- Gives a robot's roll axis its zero: a feeler pin on the turning side is pushed into a mark on this fixed part.
- Datum: the flat face of the reducer's fixed case, and the roll axis.
- Fixing points: two of the case's own M5 screws, on a 132 mm circle, 15° either side of the centre line. Their heads may bear on this part.
- A Ø4 dowel stands 5 mm out of the case, on the centre line at radius 65 mm.
- Feeler: radius 63.75 mm on the centre line, pointing at the case. Its tip rests 22 mm from the case and travels 5.5 mm toward it.
- The turning side sweeps past 20 mm from the case, and fills everything inside radius 57.
- Only the feeler pin loads it, when a probe pushes the pin out against its spring. Splashes; 300 a year.

The mark must be placed exactly but carries almost nothing, so a small plate profile will do. I cut an upside-down T from 10 mm S355 by laser, grind its sole, drill it in a jig and mill the notch last. Blackening keeps off rust only while it is oiled, so the block is oiled after it, and again whenever the zero is checked.

Standing on edge, the 10 mm plate spans radius 58.75 to 68.75. That clears the turning side by 1.75 mm and still holds the 5.5 mm screw holes.

The foot is 46 mm long and 10 mm high, with the holes 34.2 mm apart. The upright is 16 mm wide, so the screw heads fit beside it. It ends 19 mm from the case, 1 mm short of the sweeping face and within the feeler's stroke.

A V notch 1.5 mm deep crosses its top. The dowel sets its place, not the screws. The dowel's hole is 0.03 mm oversize, which at this radius is under 0.03° of roll.

The model, in OpenSCAD:

```openscad
// Zero block. Its sole lies on the case at y = 0, and y points away from the case. z points away from the roll axis, and is 0 at radius 58.75 mm.

$fn = 96;
eps = 0.01;

CLEAR = 5.5;  // M5, ISO 273, medium
TIGHT = 0.03;  // a hole that slides over a dowel is so much over its pin
SMALL_DOWEL = [4, 10];  // ISO 2338
NOTCH = 1.5;
HOLDER_FOOT = [46, 10];
HOLDER_THICK = 10;
HOLDER_ARM = 16;
A4_CASE_CIRCLE = 132;
A4_DOWEL_AT = 65;
HOLDER_RADIUS = A4_CASE_CIRCLE / 2 * cos(15);  // the block shares two of the reducer's screws
HOLDER_SPREAD = A4_CASE_CIRCLE / 2 * sin(15);
BLOCK_HEIGHT = 19;

module block_sketch() {
    offset(r = -3) offset(delta = 3) {
        translate([-HOLDER_FOOT[0] / 2, 0]) square(HOLDER_FOOT);
        translate([-HOLDER_ARM / 2, 0]) square([HOLDER_ARM, BLOCK_HEIGHT]);
    }
}

module screw_hole() {
    translate([0, -1, 0])
        rotate([-90, 0, 0])
            cylinder(d = CLEAR, h = HOLDER_FOOT[1] + 2);
}

// A reamed hole that slides over a dowel; it ends in the drill's point.
module dowel_hole(pin) {
    r = (pin[0] + TIGHT) / 2;
    core = pin[0] - 0.15;
    deep = pin[1] / 2 + 0.5 + 1;
    rotate([-90, 0, 0])
        rotate_extrude()
            polygon([[0, -1], [r, -1], [r, deep], [0, deep + 0.3 * core]]);
}

// The V of a zero mark, along z.
module notch(length) {
    translate([0, 0, -eps])
        linear_extrude(length + 2 * eps)
            polygon([[-NOTCH - 1, 1], [0, -NOTCH], [NOTCH + 1, 1]]);
}

difference() {
    linear_extrude(HOLDER_THICK) block_sketch();
    for (x = [-HOLDER_SPREAD, HOLDER_SPREAD])
        translate([x, 0, HOLDER_THICK / 2]) screw_hole();
    translate([0, 0, HOLDER_THICK / 2 + A4_DOWEL_AT - HOLDER_RADIUS])
        dowel_hole(SMALL_DOWEL);
    translate([0, BLOCK_HEIGHT, 0]) notch(HOLDER_THICK);
}
```
